This part carries 260 W from a processor lid into coolant and closes the underside of an aluminium 6061 housing.

Take z = 0 at the housing's ledge, with the origin at the centre of its recess. The recess is 86 × 70 mm, corner radius 6.5, and reaches down to z = −4. Your contact face must lie at z = −4.5, flat within 0.1 mm. Take the lid as the full package, 75.4 × 58.5 mm, centred at x = 1. Above the ledge is a pocket 79 × 60 mm with its roof at z = 4. At mid-length a slot 9 mm wide crosses the roof over each half, up to z = 6.5, and feeds or drains whatever lies under it. A rib 3 mm wide and 68 mm long runs along x through its middle, down to z = 0, and must seal against you.

Glycol at 40 °C and 1 L/min enters one half at mid-length, runs to both ends and returns through the other half. The lid face may reach 55 °C. Working pressure is 10 bar, with no yielding at 30. Yearly need: 1,000.

Beyond the paste on the lid, heat should meet no joint on its way to the coolant, so the fins are skived from the floor itself. That calls for a soft alloy that conducts well: 6063, brazed into the housing and aged to yield at 120 MPa.

The floor is 4.5 mm thick. Between rib and pocket wall it spans 28.5 mm, and at 30 bar it sees 60 MPa with fixed edges or 90 MPa with free ones, without help from the fins.

Each half holds 31 fins, 0.4 mm thick with 0.5 mm gaps, 68 mm long. That gives about 31,600 mm² of fin surface, and gaps wide enough not to fill with braze. The tips stop 0.05 mm under the roof, so the rim and rib seat first.

After skiving, one milling set-up levels the tips and cuts the land round and between the banks 0.2 mm below the fin roots. The outline leaves 0.05 mm all round for filler. The contact face is skimmed last, after the furnace.

The part in FreeCAD (millimetres):

```python
"""Fin base, fins up. Here z = 0 is the contact face, 4.5 mm below the housing's ledge."""

import FreeCAD as App
import Part
from FreeCAD import Vector

FLOOR = 4.5
SEAT_L = 86
SEAT_W = 70
SEAT_R = 6.5
ROOM_H = 4
FIN, FIN_PITCH, FIN_L, FINS = 0.4, 0.9, 68, 31  # in each of two banks
RIB_FINS = 4
PLINTH = 0.2  # the braze land is milled so far under the fins' roots
BRAZE_GAP = 0.05  # round the rim, and over the fin tips, so that the land seats first
LEAD_IN = 0.2  # chamfers round the floor's upper and lower edges
ROOTS, TIPS = FLOOR + PLINTH, FLOOR + ROOM_H - BRAZE_GAP
PLINTH_L, PLINTH_W = FIN_L + FIN_PITCH - FIN, FINS * FIN_PITCH
BANKS = [(0, side * (FINS + RIB_FINS) * FIN_PITCH / 2) for side in (-1, 1)]


def block(length, width, height, x, y, z):
    """Box centred on x and y, standing on z."""
    return Part.makeBox(length, width, height, Vector(x - length / 2, y - width / 2, z))


def is_level(edge):
    return abs(edge.Vertexes[0].Z - edge.Vertexes[-1].Z) < 1e-6


base = block(SEAT_L - 2 * BRAZE_GAP, SEAT_W - 2 * BRAZE_GAP, FLOOR, 0, 0, 0)
base = base.makeFillet(SEAT_R - BRAZE_GAP, [e for e in base.Edges if not is_level(e)])
base = base.makeChamfer(LEAD_IN, [e for e in base.Edges if is_level(e)])

parts = []
for x, y in BANKS:
    parts.append(block(PLINTH_L, PLINTH_W, PLINTH, x, y, FLOOR))
    for i in range(FINS):
        fin_y = y + (i - (FINS - 1) / 2) * FIN_PITCH
        parts.append(block(FIN_L, FIN, TIPS - ROOTS, x, fin_y, ROOTS))

result = base.multiFuse(parts).removeSplitter()
Part.show(result)
```
